This is the top of a litter box's base: it guides waste from a turning bowl into a drawer and carries the bowl's two pods. In mm from the floor and the base's centre, rear positive: the bowl turns about a level x axis at 360, sweeps a radius of 205, is 343 wide, and rests with its front lip at 265; pods of 196 diameter stand outside x = ±177, and their feet, 21 x 80 about x = ±195.5, end at 248 and take 3.9 screws from below at (±190.5, ±30) and (±200, ±17). The lower shell meets it at 192 on a 444 x 494 outline with a 2.5 tongue, sends 3.9 screws up from 180 at (±62, -150), (±135, ±75), (±150, 0) and (±70, 148), and bears foam, top at 152, round a 180 x 210 opening centred at y = -5; a 295 x 49 panel straddles the front seam, and upright 36 x 30 sensor boards face each other with their eyes at (±145, 183, 251), 8 below their top edges, each held by a bead of hot-melt. A third such board lies in a cradle on the lower shell, with its eye at (0, 139, 172.5); it looks forward and 25 degrees down through the chute's rear wall into the drawer, and this part keeps it in its cradle. Clear films of 26 x 15 are glued over the notches for the beams. The pods' leads come down with their plugs through 16 x 11 holes in the feet, and are tied under the well. It bears 175 N and 18 N m, amid dust and urine; 30,000 a year.

The shell has to be a funnel, a frame and a visible cover at once, so I mould it in one piece of PC-ABS with 3.5 walls. The cavity forms rim and well, the core the hidden side, and the walls are drafted to open upright.

The well has a radius of 211, which leaves 6 to the bowl in the middle. It runs into a chute with 2 degrees of draft that ends at 150.7, so the foam is squeezed from 4 to 2.7. The rim dips below 240 at the middle of the front, under the bowl's lip, and rises toward the pods.

Saddles with 0.3 of play lie under the pods. Their feet stand in pockets with 0.2 to 0.5 of room on each side near the floor, so the pocket walls only place them, and the screws bear the 18 N m. The drive sits in one pod, so one foot takes it all: it tips about its front edge, its screws stand 10, 23, 57 and 70 from there, and the last one pulls 18,000 x 70 / 8,778 = 144 N, which a 3.9 screw in plastic holds with ease. Ten bosses of 8.2 reach down to 180 with 3.1 pilot holes. The two upright sensor boards slide into grooves from below, behind notches that let their beam cross.

The part in CadQuery (millimetres):

```python
"""Upper shell."""

import math
import cadquery as cq


def sin(angle):
    return math.sin(math.radians(angle))


def cos(angle):
    return math.cos(math.radians(angle))


def tan(angle):
    return math.tan(math.radians(angle))


def polar(radius, angle, centre=(0, 0)):
    return (centre[0] + radius * cos(angle), centre[1] + radius * sin(angle))


SHELL = 3.5  # wall of the bowl and the base shells
WALL = 2.5  # wall of the other mouldings
RIB = 1.6
COVE = WALL / 2
DRAFT = 1
RIB_DRAFT, CORE_DRAFT, SHUT_OFF = 0.6, 0.55, 3
BIG_PILOT = 3.1
BIG_CLEAR = 4.5
BIG_BOSS = 8.2
SIDES = (1, -1)
AXIS_Z = 360
BAND = 66
POD_X = 177
POD_R = 98
RECESS_Z = 8
FOOT_HALF = 40
FOOT_BOTTOM = -112
FOOT_OUT = 29
FOOT_SCREWS = ((-30, 13.5), (30, 13.5), (-17, 23), (17, 23))  # along the base's y, and outward from POD_X
LEAD_HOLE = (16, 11)  # passes the plugs
BASE_FRONT = 247  # half of its depth
PLAN_ARCS = ((330, 25), (128, 80))  # radius and end angle of the front and corner arcs
BASE_BOTTOM, SEAM_Z, TONGUE = 129, 192, 2.5
TOP_STEP = 40
TOP_ROWS = {52: (227, 229, 237, 256, 284, 299, 296), 156: (234, 236, 242, 256, 275, 288, 292), 260: (239, 242, 249, 259, 269, 278, 288)}  # y: heights of the rim from x = 0 in steps
TOP_EDGE, WELL_EDGE, BASE_DRAFT = 9, 5, 1.5
WELL_R, WELL_ARCS = 211, ((60, 18), (125, 70))  # clears the turning bowl by 3 and more
SADDLE_PLAY = 0.3
CHUTE, CHUTE_Y, CHUTE_CORNER, CHUTE_Z, CHUTE_DRAFT = (180, 210), -5, 25, 150.7, 2
SHELL_SCREWS = [(s * x, y) for s in SIDES for x, y in ((62, -150), (135, -75), (150, 0), (135, 75), (70, 148))]
SHELL_JOINT = 180
PANE = (26, 15)
BEAM_NOTCH = (18, 10.5)
LEVEL_EYE, LEVEL_LEAN = (139, 172.5), 25  # y, z; it looks down into the drawer, and reports waste that comes within 20 of the rim
NIP_BEAM, NIP_PANE_X, NIP_BOARD_X = (183, 251), 132, 145  # y, z of the beam across the gap between bowl and rear rim
TROUGH_FROM, TROUGH_Z = 70, 245.5  # the dents that let that beam out of the rim
PANEL = (295, 49)
BOARD_T = 1.6
BEAM_BOARD = (36, 30)
BEAM_EYE = 8
TOP_COMBS, TOP_COMB_HIGH, TOP_COMB_GAP = (((152, 92), 40), ((106, 146), 25)), 16, 3.6  # under the well: place and turn


def together(solids):
    """Several solids on one workplane."""
    return cq.Workplane().newObject(solids)


def peg(at, d, z0, z1, draft=RIB_DRAFT):
    """A round boss or cored hole, d across at z0, that narrows toward z1 (or widens, with a negative draft)."""
    foot, way, high = cq.Vector(*at, z0), cq.Vector(0, 0, z1 - z0), abs(z1 - z0)
    if not draft:
        return cq.Solid.makeCylinder(d / 2, high, foot, way)
    return cq.Solid.makeCone(d / 2, d / 2 - high * tan(draft), high, foot, way)


def outline(size, corner=0):
    """A rectangle with rounded corners."""
    wire = cq.Workplane().rect(*size).val()
    if not corner:
        return wire
    face = cq.Face.makeFromWires(wire)
    return face.fillet2D(corner, face.Vertices()).outerWire()


def grown(size, by):
    return (size[0] + 2 * by, size[1] + 2 * by)


def slab(at, size, z0, z1, draft=RIB_DRAFT, corner=0, turn=0):
    """A rib, pad or pocket of that size at z0, that narrows toward z1 (or widens, with a negative draft)."""
    lean = abs(z1 - z0) * tan(draft)
    ends = ((z0, outline(size, corner)), (z1, outline(grown(size, -lean), corner and corner - lean)))
    return cq.Solid.makeLoft([wire.moved(cq.Location(cq.Vector(*at, z), cq.Vector(0, 0, 1), turn)) for z, wire in ends], True)


def comb(at, turn, z0, z1, gap, thick=RIB):
    """Two fingers in a row along turn, with a gap between them for leads."""
    return [slab(polar(s * (gap + 5) / 2, turn, at), (5, thick), z1, z0, -RIB_DRAFT, turn=turn) for s in SIDES]


def pilot(at, d, z0, z1):
    """The drafted hole for a thread-forming screw, d across where the screw grips."""
    way, mouth = math.copysign(1, z1 - z0), d + 0.1
    return peg(at, mouth, z0, z1, CORE_DRAFT).fuse(peg(at, mouth + 0.8, z0, z0 + way * 0.6, 45))


def chain(radius, band, arcs):
    """Tangent arcs that start level at (band, radius) and turn down toward +x: centre, radius, start and end angle of each."""
    point, angle, out = (band, radius), 0, []
    for r, end in arcs:
        r = r or point[1] / cos(angle)
        centre = (point[0] - r * sin(angle), point[1] - r * cos(angle))
        out.append((centre, r, angle, end))
        point, angle = (centre[0] + r * sin(end), centre[1] + r * cos(end)), end
    return out


def on_arc(arc, angle, inset=0):
    return polar(arc[1] - inset, 90 - angle, arc[0])


def over_x(arcs, x, inset=0):
    """The height of such a chain at x."""
    arc = next((a for a in arcs if x <= on_arc(a, a[3], inset)[0]), arcs[-1])
    angle = math.degrees(math.asin(max(x - arc[0][0], 0) / (arc[1] - inset)))
    return on_arc(arc, angle, inset)[1]


FOOT_MIDDLE = (RECESS_Z + FOOT_OUT) / 2
PLAN = chain(BASE_FRONT, 0, (*PLAN_ARCS, (None, 90)))
WELL = chain(WELL_R, BAND, WELL_ARCS)
POCKET_Z = AXIS_Z + FOOT_BOTTOM
POD_SCREWS = [(s * (POD_X + z), x) for s in SIDES for x, z in FOOT_SCREWS]
LEVEL_PLACE = cq.Location(cq.Vector(0, *LEVEL_EYE), cq.Vector(1, 0, 0), 90 + LEVEL_LEAN)
BEAM_MIDDLE = (0, BEAM_EYE - BEAM_BOARD[1] / 2)


def plan(inset, z):
    """The outline of the base at that height, that far inside its skin."""
    front, corner, side = PLAN
    a, c = on_arc(front, front[3], inset), on_arc(corner, corner[3], inset)
    b = on_arc(corner, (corner[2] + corner[3]) / 2, inset)
    half = [(-a[0], a[1]), on_arc(front, 0, inset), a, b, c, on_arc(side, 90, inset), (c[0], -c[1]), (b[0], -b[1])]
    ring = [cq.Vector(s * x, s * y, z) for s in SIDES for x, y in half]
    ring.append(ring[0])
    return cq.Wire.assembleEdges([cq.Edge.makeThreePointArc(*ring[i : i + 3]) for i in range(0, 16, 2)])


def plan_prism(inset, z0, z1, draft=0):
    return cq.Solid.makeLoft([plan(inset, z0), plan(inset + (z1 - z0) * tan(draft), z1)], True)


def under_rim(wall):
    """All that lies under the saddle-shaped top of the base, that far down."""
    def section(y):
        heights = TOP_ROWS[abs(y)]
        points = [cq.Vector(k * TOP_STEP, y, heights[abs(k)] - 1.06 * wall) for k in range(1 - len(heights), len(heights))]
        feet = [cq.Vector(p.x, y, BASE_BOTTOM) for p in (points[-1], points[0])]
        top = cq.Edge.makeSpline(points, parameters=list(range(len(points))))
        return cq.Wire.assembleEdges([top, *(cq.Edge.makeLine(a, b) for a, b in zip([points[-1], *feet], [*feet, points[0]]))])

    return cq.Solid.makeLoft([section(y) for y in sorted(s * y for y in TOP_ROWS for s in SIDES)])


def well(wall):
    """The room that the bowl turns in, grown by wall."""
    first, last = WELL
    start, joint, end = on_arc(first, 0, -wall), on_arc(first, first[3], -wall), on_arc(last, last[3], -wall)
    mid_1, mid_2 = (on_arc(arc, (arc[2] + arc[3]) / 2, -wall) for arc in WELL)
    angle = last[3]
    side = end[0] + end[1] / tan(angle) - 5

    def left(point):
        return (-point[0], point[1])

    return (
        cq.Workplane("XZ", origin=(0, 0, AXIS_Z))
        .moveTo(-side, 0)
        .lineTo(-side, 5 * tan(angle))
        .lineTo(*left(end))
        .threePointArc(left(mid_2), left(joint))
        .threePointArc(left(mid_1), left(start))
        .lineTo(*start)
        .threePointArc(mid_1, joint)
        .threePointArc(mid_2, end)
        .lineTo(side, 5 * tan(angle))
        .lineTo(side, 0)
        .close()
        .revolve(360, (0, 0, 0), (1, 0, 0))
    )


def troughs(wall):
    size = (NIP_PANE_X - TROUGH_FROM, PANE[0] + 1)
    return [slab((s * (NIP_PANE_X + TROUGH_FROM) / 2, NIP_BEAM[0]), grown(size, wall), TROUGH_Z - wall, TROUGH_Z + 40, -SHUT_OFF, 0.5 + wall) for s in SIDES]


def foot_pockets(wall):
    size, floor = grown((FOOT_OUT - RECESS_Z, 2 * FOOT_HALF), 0.2 + wall), POCKET_Z - wall
    pockets = [slab((s * (POD_X + FOOT_MIDDLE), 0), size, floor, POCKET_Z + 40, -DRAFT, wall and wall + 1.5) for s in SIDES]
    return [cq.Workplane(obj=pocket).faces("<Z").edges().fillet(COVE + wall).val() for pocket in pockets]


def rim(body):
    """The saddle-shaped top face."""
    return max(body.faces("%BSPLINE").vals(), key=lambda face: face.Area())


def cut_eased(body, hollow, radius):
    """Cut a hollow, and round the edges where its skin meets that of the body."""
    old = cq.Compound.makeCompound(body.edges().vals() + hollow.edges().vals())

    def is_new(edge):
        return old.distance(cq.Vertex.makeVertex(*edge.positionAt(0.5).toTuple())) > 0.01

    return body.cut(hollow).edges().filter(is_new).fillet(radius)


def upper_body(wall):
    """The upper shell as a solid, that far inside its skin, with well, saddles, foot pockets, troughs and chute; a room runs on below the seam."""
    low = SEAM_Z - 2 * bool(wall)
    body = cq.Workplane(obj=plan_prism(wall + (low - SEAM_Z) * tan(BASE_DRAFT), low, AXIS_Z, BASE_DRAFT))
    body = body.intersect(under_rim(wall))
    body = body.newObject(rim(body).Edges()).fillet(TOP_EDGE - wall)
    body = body.union(cq.Workplane(obj=plan_prism(25 - wall, CHUTE_Z - wall, SEAM_Z + 1)))
    body = body.cut(well(wall))
    body = body.newObject(rim(body).innerWires()[0].Edges()).fillet(WELL_EDGE - wall)
    saddles = cq.Workplane("YZ", origin=(-260, 0, AXIS_Z)).circle(POD_R + SADDLE_PLAY + wall).extrude(520)
    chute = slab((0, CHUTE_Y), grown(CHUTE, wall), CHUTE_Z - 5, CHUTE_Z + 70, -CHUTE_DRAFT, CHUTE_CORNER + wall)
    for hollow, radius in ((saddles, SHELL / 2), (together(foot_pockets(wall)), COVE), (together([chute]), SHELL / 2)):
        if wall == SHELL:  # the room's edges are the shell's inside corners
            body = cut_eased(body, hollow, radius)
        else:
            body = body.cut(hollow)
    return body.cut(together(troughs(wall)))


def panel_window():
    return (
        cq.Workplane("XZ", origin=(0, 50 - BASE_FRONT, SEAM_Z))
        .slot2D(*grown(PANEL, 0.2))
        .extrude(80)
        .val()
    )


def well_z(at, wall=0):
    return AXIS_Z - math.sqrt(over_x(WELL, abs(at[0]), -wall) ** 2 - at[1] ** 2)


def beam_notches():
    """The level sensor's notch in the chute's rear wall, and the nip beam's in the end of each trough."""
    wide, high = BEAM_NOTCH
    ends = [slab((s * (NIP_PANE_X + 3), NIP_BEAM[0]), (8, wide), TROUGH_Z + high, TROUGH_Z - SHELL - 1, -SHUT_OFF) for s in SIDES]
    floors = [slab((s * (NIP_PANE_X - 10), NIP_BEAM[0]), (20, 2 * wide), TROUGH_Z, TROUGH_Z - 10, SHUT_OFF) for s in SIDES]
    return [slab((0, CHUTE_Y + CHUTE[1] / 2), (wide, 14), CHUTE_Z + high, CHUTE_Z - 1, -SHUT_OFF), *(end.cut(*floors, *troughs(0)) for end in ends)]


def top_comb_z(at):
    """The height at which the leads pass a comb under the well."""
    return well_z(at, SHELL) - TOP_COMB_HIGH / 2 - 3


room = upper_body(SHELL)
room = room.cut(together([peg(at, BIG_BOSS, SHELL_JOINT, well_z(at) + 8, -RIB_DRAFT) for at in SHELL_SCREWS]))
keepers = [slab((s * 13, LEVEL_EYE[0] - 1), (RIB, 11), LEVEL_EYE[1] - 2, well_z((0, LEVEL_EYE[0] + 10)), -RIB_DRAFT) for s in SIDES]  # keep the level board in its cradle
level_board = slab(BEAM_MIDDLE, grown(BEAM_BOARD, 0.3), -0.2, 40, -2).moved(LEVEL_PLACE)
room = room.cut(together([keeper.cut(level_board) for keeper in keepers]))
y, top = NIP_BEAM[0], NIP_BEAM[1] + BEAM_EYE
for x in (NIP_BOARD_X - BOARD_T / 2, BOARD_T / 2 - NIP_BOARD_X):  # grooves for the nip beam's boards
    groove = slab((x, y), (BOARD_T + 0.1, BEAM_BOARD[0] + 0.3), top, top - BEAM_BOARD[1], -RIB_DRAFT)
    posts = [slab((x, y + s * (BEAM_BOARD[0] / 2 + 0.1)), (5.2, 3.2), top - 18, top + 10, -RIB_DRAFT) for s in SIDES]
    room = room.cut(together([post.cut(groove) for post in posts]))
fingers = []
for at, turn in TOP_COMBS:
    z = top_comb_z(at)
    for s in SIDES:
        fingers += comb((s * at[0], at[1]), s * turn, z + 26, z - TOP_COMB_HIGH / 2, TOP_COMB_GAP)
room = room.cut(together(fingers))

shell = upper_body(0).cut(room)
tongue_room = plan_prism(SHELL / 2 - 0.1, SEAM_Z - 1, SEAM_Z + TONGUE + 0.3).cut(plan_prism(10, SEAM_Z - 2, SEAM_Z + 5))
shell = shell.cut(together([tongue_room, panel_window(), *beam_notches()]))
shell = shell.cut(together([pilot(at, BIG_PILOT, SHELL_JOINT, well_z(at, SHELL) - 0.5) for at in SHELL_SCREWS]))
shell = shell.cut(together([peg(at, BIG_CLEAR, POCKET_Z + 1, POCKET_Z - SHELL - 1, 0) for at in POD_SCREWS]))
shell = shell.cut(together([slab((s * (POD_X + FOOT_MIDDLE), 0), LEAD_HOLE, POCKET_Z + 1, POCKET_Z - SHELL - 1, 0, 4, 90) for s in SIDES]))

result = shell
```
